- Closes a micro servo's gear train, carries the upper shaft ends and mounts the servo. Translucent blue.
- Datum: seam plane Z 0, X from mid-body. Housing flush with the 23 x 12.5 body below.
- Output shaft, X -5.45: gear 10.41 mm across, Z 5.5 to 8.3; neck 4.96 up to Z 11, pushed sideways with 50 N. A horn turns above Z 11.7.
- Steel pin 1.2 mm, X 0.8, ends at Z 10 and carries 30 N; its top pinion ends at Z 8.5.
- Wheels: 10.38 mm on the output axis, Z 1.6 to 2.7; 10.08 on the pin, up to Z 5.2.
- Deck below: 1.25 mm locating holes at (10.2, 4.95) and (-10.2, -4.95); 0.9 mm hole at (-2.325, -5.3). Thread-forming 1 mm screws enter 4 mm at the other two corners.
- Panel: face at Z 0, two M2 screws 28.4 apart, 36 mm of length free.
- Polycarbonate isn't moulded here under 1 mm. 100,000 a year.

The output gear leaves only 0.67 mm for the end wall, so the cover is moulded in PA6 rather than polycarbonate.

The neck runs directly in a 5 mm bore with 2.1 mm of straight length: 50 / (5 x 2.1) = 4.8 MPa, which nylon carries without a separate bearing. Ribs tie the bearing boss and the pin's socket to the walls round them. Bearing, socket and the two 1.23 mm locating pegs lie in the same half of the mould, so a shift between the halves doesn't move the shafts off line.

The turret's bore runs from roof to rim without a step. It clears the gear by about 0.1 mm and draws straight off its core. A 0.78 mm dowel in the third hole keeps the cover from going on the wrong way round.

The ears are 2.5 mm thick, cored from below to a 1 mm skin, with a boss round each slotted screw hole.

The model, in FreeCAD:

```python
"""Top cover. Stands on its rim at z = 0. PINION_C_TOP and the heights whose names end in _Z count from the servo's underside, 16 mm below the rim. Bearing bore, pin socket and the two pegs that locate them lie in one half of the mould."""

import math
import FreeCAD as App
import Part
from FreeCAD import Vector

LENGTH, WIDTH, CORNER_R = 23, 12.5, 0.5
WALL = 0.8
RIB = 0.7
DRAFT = 0.5
INSIDE_R = 0.25
LEAD_IN, BORE_CHAMFER, EDGE_BREAK = 0.3, 0.15, 0.1
DECK_Z = 16
SHOULDER_Z = 22.5
TURRET_Z = 26.8
ROOM_L, ROOM_W = LENGTH - 2 * WALL, WIDTH - 2 * WALL
PEG_PLAY = 0.12
PILOT_PLAY = 0.02
OUTPUT_X = -5.45
PIN_CENTRES = 6.25
PIN_X = OUTPUT_X + PIN_CENTRES
WAIST_X = (OUTPUT_X + PIN_X) / 2
POST_INSET = 1.3
POST_R = 1.3
PEG_POST_R = 0.8
POST_X, POST_Y = LENGTH / 2 - POST_INSET, WIDTH / 2 - POST_INSET
SCREW_CORNERS = [(-POST_X, POST_Y), (POST_X, -POST_Y)]
PEG_CORNERS = [(POST_X, POST_Y), (-POST_X, -POST_Y)]
SCREW_HOLE_D, SCREW_PILOT_D, SCREW_PILOT_DEPTH = 1.25, 0.8, 4.6
PEG_H = 0.9
EAR_SPAN, EAR_T, EAR_R, EAR_RIM, EAR_SKIN = 32.7, 2.5, 0.3, 1, 1
EAR_HOLE_D, EAR_HOLE_PITCH, EAR_SLOT, EAR_BOSS_D = 2.1, 28.4, 1.2, 3.9
EJECTOR_D, EJECTOR_X, EJECTOR_Y, EJECTOR_DEPTH = 2, 13.2, 3.7, 0.05
TURRET_D, TURRET_BORE, LOBE_D, LOBE_BORE, EDGE_R = 12.2, 10.65, 6, 4.2, 0.2
WHEEL_ROOM_D = 10.65
JOURNAL_D, JOURNAL_BOSS_D, SOCKET_BOSS_D, ROOF_RIB_H = 5, 7.4, 2.8, 1.2
DIMPLE_X, DIMPLE_D, DIMPLE_PIP_D, DIMPLE_DEPTH = 7.7, 1.8, 0.8, 0.15
CEILING_STEP_X, CEILING_STEP, CEILING_RIM = 4.8, 0.05, 0.4
DOWEL_D, DOWEL_Y, DOWEL_H = 0.9, -5.3, 0.7
WAIST_RIB_W, WAIST_RIB_Y = 1.6, 4.4
OUTPUT_Z = 21.5
FACE_OUTPUT = 2.8
END_PLAY = 0.05
PINION_C_TOP = 24.5
PIN_L, PIN_D, PIN_Z = 12, 1.2, 14
SOCKET_Z, SOCKET_END_Z = PINION_C_TOP + END_PLAY, PIN_Z + PIN_L + END_PLAY
JOURNAL_Z = OUTPUT_Z + FACE_OUTPUT + 2 * END_PLAY
SLOPE = math.tan(math.radians(DRAFT))
UP = Vector(0, 0, 1)


def plan(length, width, radius, z=0):
    x, y = length / 2 - radius, width / 2 - radius
    centres = [(x, y), (-x, y), (-x, -y), (x, -y)]
    arcs = [Part.makeCircle(radius, Vector(cx, cy, z), UP, 90 * i, 90 * (i + 1)) for i, (cx, cy) in enumerate(centres)]
    edges = []
    for arc, following in zip(arcs, arcs[1:] + arcs[:1]):
        edges += [arc, Part.makeLine(arc.Vertexes[-1].Point, following.Vertexes[0].Point)]
    return Part.Wire(edges)


def drafted(length, width, radius, height):
    """A prism on a rounded rectangle, whose sides lean in by the mould's draft."""
    lean = SLOPE * height
    end = plan(length - 2 * lean, width - 2 * lean, radius - lean, height)
    return Part.makeLoft([plan(length, width, radius), end], True, True)


def lead_in(d, x, y, z, size=BORE_CHAMFER):
    """The cone that eases the mouth of a hole at height z; the hole runs up from there."""
    return Part.makeCone(d / 2 + size, d / 2, size, Vector(x, y, z))


def waist_ribs(height):
    """The two ribs at the waist, which grow towards the ceiling by the mould's draft."""
    outlines = []
    for z in (0, height):
        x, y = WAIST_RIB_W / 2 + SLOPE * z, WAIST_RIB_Y - SLOPE * z
        outlines.append(Part.makePolygon([
            Vector(WAIST_X - x, y, z),
            Vector(WAIST_X + x, y, z),
            Vector(WAIST_X + x, WIDTH / 2, z),
            Vector(WAIST_X - x, WIDTH / 2, z),
            Vector(WAIST_X - x, y, z),
        ]))
    rib = Part.makeLoft(outlines, True, True)
    return [rib, rib.mirror(Vector(0, 0, 0), Vector(0, 1, 0))]


def peg(x, y, d, height, tip):
    """A peg that hangs from the rim, with a chamfered tip."""
    shank = Part.makeCylinder(d / 2, height - tip, Vector(x, y, tip - height))
    return shank.fuse(Part.makeCone(d / 2 - tip, d / 2, tip, Vector(x, y, -height)))


shoulder, top = SHOULDER_Z - DECK_Z, TURRET_Z - DECK_Z
ceiling, roof = shoulder - WALL, top - WALL
journal, socket = JOURNAL_Z - DECK_Z, SOCKET_Z - DECK_Z

# Turret and lobe, flush with the end wall; then the gear housing and its ears
turrets = []
for x, d, seam in ((OUTPUT_X, TURRET_D, 0), (PIN_X, LOBE_D, 180)):
    cone = Part.makeCone(d / 2, d / 2 - SLOPE * (top - shoulder), top - shoulder, Vector(x, 0, shoulder))
    turrets.append(cone.rotated(Vector(x, 0, 0), UP, seam))
cover = turrets[0].fuse(turrets[1]).removeSplitter()
cover = cover.makeFillet(EDGE_R, [e for e in cover.Edges if e.CenterOfMass.z > top - 0.01])
cover = cover.common(drafted(LENGTH, WIDTH, CORNER_R, top))
cover = cover.fuse(drafted(LENGTH, WIDTH, CORNER_R, shoulder)).removeSplitter()
cover = cover.fuse(drafted(EAR_SPAN, WIDTH, EAR_R, EAR_T)).removeSplitter()

# Room for the gears, with two screw posts and two slimmer ones over the pegs; end wall and ribs are relieved round the wheels
room = drafted(ROOM_L, ROOM_W, CORNER_R, ceiling)
for corners, r in ((SCREW_CORNERS, POST_R), (PEG_CORNERS, PEG_POST_R)):
    for x, y in corners:
        post = Part.makeCone(r, r + SLOPE * ceiling, ceiling, Vector(x, y, 0))
        room = room.cut(post.rotated(Vector(x, y, 0), UP, 0 if x > 0 else 180))
for rib in waist_ribs(ceiling):
    room = room.cut(rib)
room = room.makeFillet(INSIDE_R, [e for e in room.Edges if e.CenterOfMass.z > ceiling - 0.01])
cover = cover.cut(room)
cover = cover.cut(Part.makeCone(WHEEL_ROOM_D / 2, WHEEL_ROOM_D / 2 - SLOPE * ceiling, ceiling, Vector(PIN_X, 0, 0)))

# The turret's bore runs down to the rim without a step, past the output gear and wheel B
for x, d, foot, seam in ((OUTPUT_X, TURRET_BORE, 0, 0), (PIN_X, LOBE_BORE, ceiling, 180)):
    bore = Part.makeCone(d / 2 + SLOPE * (ceiling - foot), d / 2 - SLOPE * (roof - ceiling), roof - foot, Vector(x, 0, foot))
    cover = cover.cut(bore.rotated(Vector(x, 0, 0), UP, seam))
step_l, step_w = POST_X - POST_R - CEILING_RIM - CEILING_STEP_X, ROOM_W - 2 * CEILING_RIM
cover = cover.cut(Part.makeBox(step_l, step_w, CEILING_STEP, Vector(CEILING_STEP_X, -step_w / 2, ceiling)))

# Bearing boss and pin socket under the roof, each tied to the wall by ribs
cover = cover.fuse(Part.makeCylinder(JOURNAL_BOSS_D / 2, roof - journal, Vector(OUTPUT_X, 0, journal)))
cover = cover.fuse(Part.makeCylinder(SOCKET_BOSS_D / 2, roof - socket, Vector(PIN_X, 0, socket)))
roof_ribs = []
for x, bore in ((OUTPUT_X, TURRET_BORE), (PIN_X, LOBE_BORE)):
    span = bore + RIB
    roof_ribs.append(Part.makeBox(span, RIB, ROOF_RIB_H, Vector(x - span / 2, -RIB / 2, roof - ROOF_RIB_H)))
    roof_ribs.append(Part.makeBox(RIB, span, ROOF_RIB_H, Vector(x - RIB / 2, -span / 2, roof - ROOF_RIB_H)))
cover = cover.fuse(roof_ribs[0].multiFuse(roof_ribs[1:]).removeSplitter()).removeSplitter()
cover = cover.cut(Part.makeCylinder(JOURNAL_D / 2, top, Vector(OUTPUT_X, 0, 0)))
cover = cover.cut(lead_in(JOURNAL_D, OUTPUT_X, 0, journal, LEAD_IN))
cover = cover.cut(Part.makeCylinder(PIN_D / 2, SOCKET_END_Z - DECK_Z, Vector(PIN_X, 0, 0)))
cover = cover.cut(lead_in(PIN_D, PIN_X, 0, socket))

# The ears are cored from below, round a boss and a slotted hole for an M2 screw
core_h = EAR_T - EAR_SKIN
hole_x = EAR_HOLE_PITCH / 2
slot_wall = EAR_SLOT + 2 * EAR_RIM
core = Part.makeBox((EAR_SPAN - LENGTH) / 2 - EAR_RIM, WIDTH - 2 * EAR_RIM, core_h, Vector(LENGTH / 2, EAR_RIM - WIDTH / 2, 0))
core = core.cut(Part.makeCylinder(EAR_BOSS_D / 2, core_h, Vector(hole_x, 0, 0)))
core = core.cut(Part.makeBox(EAR_SPAN / 2 - hole_x, slot_wall, core_h, Vector(hole_x, -slot_wall / 2, 0)))
slot = Part.makeCylinder(EAR_HOLE_D / 2, EAR_T, Vector(hole_x, 0, 0))
slot = slot.fuse(Part.makeBox(EAR_SPAN - EAR_HOLE_PITCH, EAR_SLOT, EAR_T, Vector(hole_x, -EAR_SLOT / 2, 0))).removeSplitter()
for angle in (0, 180):
    cover = cover.cut(core.rotated(Vector(0, 0, 0), UP, angle))
    cover = cover.cut(slot.rotated(Vector(0, 0, 0), UP, angle))
for x in (-EJECTOR_X, EJECTOR_X):
    for y in (-EJECTOR_Y, EJECTOR_Y):
        cover = cover.cut(Part.makeCylinder(EJECTOR_D / 2, EJECTOR_DEPTH, Vector(x, y, core_h)))

# Ring dimple in the shoulder, and pilot holes for the case screws
dimple_foot = Vector(DIMPLE_X, 0, shoulder - DIMPLE_DEPTH)
ring_dimple = Part.makeCylinder(DIMPLE_D / 2, DIMPLE_DEPTH, dimple_foot)
ring_dimple = ring_dimple.cut(Part.makeCylinder(DIMPLE_PIP_D / 2, DIMPLE_DEPTH, dimple_foot))
cover = cover.cut(ring_dimple)
for x, y in SCREW_CORNERS:
    cover = cover.cut(Part.makeCylinder(SCREW_PILOT_D / 2, SCREW_PILOT_DEPTH, Vector(x, y, 0)))
    cover = cover.cut(lead_in(SCREW_PILOT_D, x, y, 0))

# Two pegs in the deck's spare corner holes set the bearings over the deck's; the dowel keeps the cover from going on the wrong way round
for x, y in PEG_CORNERS:
    cover = cover.fuse(peg(x, y, SCREW_HOLE_D - PILOT_PLAY, PEG_H, LEAD_IN))
cover = cover.fuse(peg(WAIST_X, DOWEL_Y, DOWEL_D - PEG_PLAY, DOWEL_H, EDGE_BREAK))

result = cover.removeSplitter()
Part.show(result)
```
